This fork joins an 8 mm drive rod to a universal joint in an outdoor sculpture. Positions are measured from the joint's centre along the rod.

- Centre block: 10 mm across and 8 mm along the shaft. It turns on two 3 mm grooved pins, 8 mm long, which this part holds fast, with their inner ends 1.6 mm from the centre.
- The opposite fork is 18 mm across, and its ears reach 4 mm past the centre towards this part. The shafts meet at up to 10.5°.
- The rod's end lies at 30 mm. A 3 mm spring pin, 12 mm long, crosses the rod at 38 mm.
- Torque 0.5 N·m, 200 rpm, both directions.
- Quantity: one a year.

One end is a fork and the other a socket, both on the same axis, so I turn the piece from 18 mm free-cutting steel bar and mill the fork afterwards.

A slot 10.2 mm wide gives the block 0.1 mm play each side and leaves ears 3.9 mm thick. They are 8 mm wide, with 2.5 mm of steel on either side of the 3 mm pin hole. The slot's floor lies 8 mm from the centre, 4 mm clear of the opposite ears, which is enough for the tilt.

Behind the fork the body tapers to a 12 mm sleeve, so the 12 mm spring pin ends flush. The sleeve ends at 46 mm. Its 8.1 mm bore is 16 mm deep, so the rod bottoms at 30 mm and the pin crosses midway along the seat.

CAD program (build123d, mm):

```python
"""Rod yoke."""

from build123d import *

SLIP = 0.1
CHAMFER = 0.5
CROSS_PIN_D = 3
YOKE_D = 18
YOKE_SEAT = 16
YOKE_THROAT = 8
YOKE_EAR = 8
EAR_R = 3
BLOCK = 10
JOINT_PIN_D = 3
ROD_D = 8
ROD_SLEEVE_D = 12
ROD_SLEEVE_L = 46
LOW = (Align.CENTER, Align.CENTER, Align.MIN)
X = Vector(1, 0, 0)
Z = Vector(0, 0, 1)


def place(at, way, x_way=None):
    """A frame at a point, with its z along way."""
    return Plane(at, x_dir=x_way, z_dir=way).location


def boss(at, along, d, length, mode=Mode.ADD):
    with Locations(place(at, along)):
        Cylinder(d / 2, length, align=LOW, mode=mode)


def bore(at, along, d, depth):
    boss(at, along, d, depth, Mode.SUBTRACT)


def block(xs, ys, zs, mode=Mode.ADD, play=0):
    with Locations(tuple(sum(span) / 2 for span in (xs, ys, zs))):
        Box(*(abs(b - a) + 2 * play for a, b in (xs, ys, zs)), mode=mode)


def about(size, middle=0):
    return middle - size / 2, middle + size / 2


def outline(points, plane=Plane.XY, radius=0):
    """A closed polygon; radius rounds its corners, one for all or one for each."""
    radii = radius if isinstance(radius, (list, tuple)) else [radius] * len(points)
    with BuildSketch() as sketch:
        with BuildLine():
            Polyline(*points, close=True)
        make_face()
        for corner, r in zip(points, radii):
            if r:
                fillet(sketch.vertices().sort_by_distance(Vector(corner))[0], r)
    face = sketch.face()
    return plane * (face if face.normal_at().Z > 0 else -face)


def mirrored(half):
    return [*half, *((-x, y) for x, y in reversed(half) if x)]


def turned(profile, radius=0):
    """Half the section of a round piece about z, from (radius, z) points."""
    return outline(profile, Plane.XZ, radius)


def yoke_profile(length, sleeve):
    neck = [(YOKE_D / 2, YOKE_THROAT + 5), (sleeve / 2, YOKE_THROAT + 10)] if sleeve < YOKE_D else []
    return [(0, -YOKE_EAR / 2), (YOKE_D / 2, -YOKE_EAR / 2), *neck, (sleeve / 2, length - CHAMFER), (sleeve / 2 - CHAMFER, length), (0, length)]


length = ROD_SLEEVE_L
sleeve = ROD_SLEEVE_D
shaft = ROD_D

with BuildPart() as yoke:
    revolve(turned(yoke_profile(length, sleeve)), Axis.Z)
    block(about(BLOCK + 2 * SLIP), about(YOKE_D), (-YOKE_EAR, YOKE_THROAT), Mode.SUBTRACT)
    with BuildSketch(Plane.YZ):
        with Locations((0, YOKE_THROAT)):
            Rectangle(YOKE_D + 2, YOKE_D, align=(Align.CENTER, Align.MAX))
        add(outline(mirrored([(YOKE_EAR / 2, -YOKE_EAR / 2), (YOKE_EAR / 2, YOKE_THROAT)]), radius=[EAR_R, 0, 0, EAR_R]), mode=Mode.SUBTRACT)
    extrude(amount=YOKE_D, both=True, mode=Mode.SUBTRACT)
    bore(-X * YOKE_D, X, JOINT_PIN_D, 2 * YOKE_D)
    bore(Z * length, -Z, shaft + SLIP, YOKE_SEAT)
    bore((-YOKE_D, 0, length - YOKE_SEAT / 2), X, CROSS_PIN_D, 2 * YOKE_D)

result = yoke.part
```
